- Sits on top of a drone's carbon propeller, under the heads of the four screws that hold it to the motor.
- Datum: the rotor's axis and the hub's top face.
- Hub: 32 mm across and 8 mm thick, bore 10 mm. The motor's pilot ends 2 mm below the hub's top.
- Screws: four M3 × 16 button heads, 5.7 mm across, on a 20 mm circle. The hub's holes are 3.1 mm.
- The threads in the motor begin under the hub and are 6 mm deep. They run right through, with 2.5 mm free below them.
- Load: 65 N of lift, 1.6 N m of torque, 4,800 rpm.
- Must not upset the balance.
- Rain and sun; taken off whenever a blade is damaged.
- Needed: 1,800 a year.

Screw heads alone would dent the carbon: each bears on only 18 mm² of hub. One common washer has about 590 mm² to share their pressure, and can't be lost as easily as four small ones.

It is flat and symmetrical, so it is laser-cut from 1.9 mm 6061-T6 and anodised. With the 8 mm hub, that leaves 16 − 9.9 = 6.1 mm of screw for the motor's threads, so they are used to their full depth.

The outside is 30 mm across, 1 mm inside the hub's edge all round, so it doesn't overhang. The heads reach a radius of 12.9 mm and bear fully. The four holes are 3.4 mm on the 20 mm circle. The centre hole is 8 mm.

Lift adds only 65/4 = 16 N to each screw, so the clamping force governs, not the flight load.

The part in CadQuery (millimetres):

```python
"""Propeller washer."""

import math
import cadquery as cq

CLEAR = {2.5: 2.9, 3: 3.4, 4: 4.5}  # ISO 273 medium


def polar(radius, angle):
    return radius * math.cos(math.radians(angle)), radius * math.sin(math.radians(angle))


PLATE = 1.9
PROP_HUB = 32
PROP_PCD = 20
PROP_SCREWS = [polar(PROP_PCD / 2, 45 + 90 * k) for k in range(4)]

washer = (
    cq.Workplane("XY")
    .circle(PROP_HUB / 2 - 1)
    .circle(4)
    .pushPoints(PROP_SCREWS)
    .circle(CLEAR[3] / 2)
    .extrude(PLATE)
)

result = washer
```
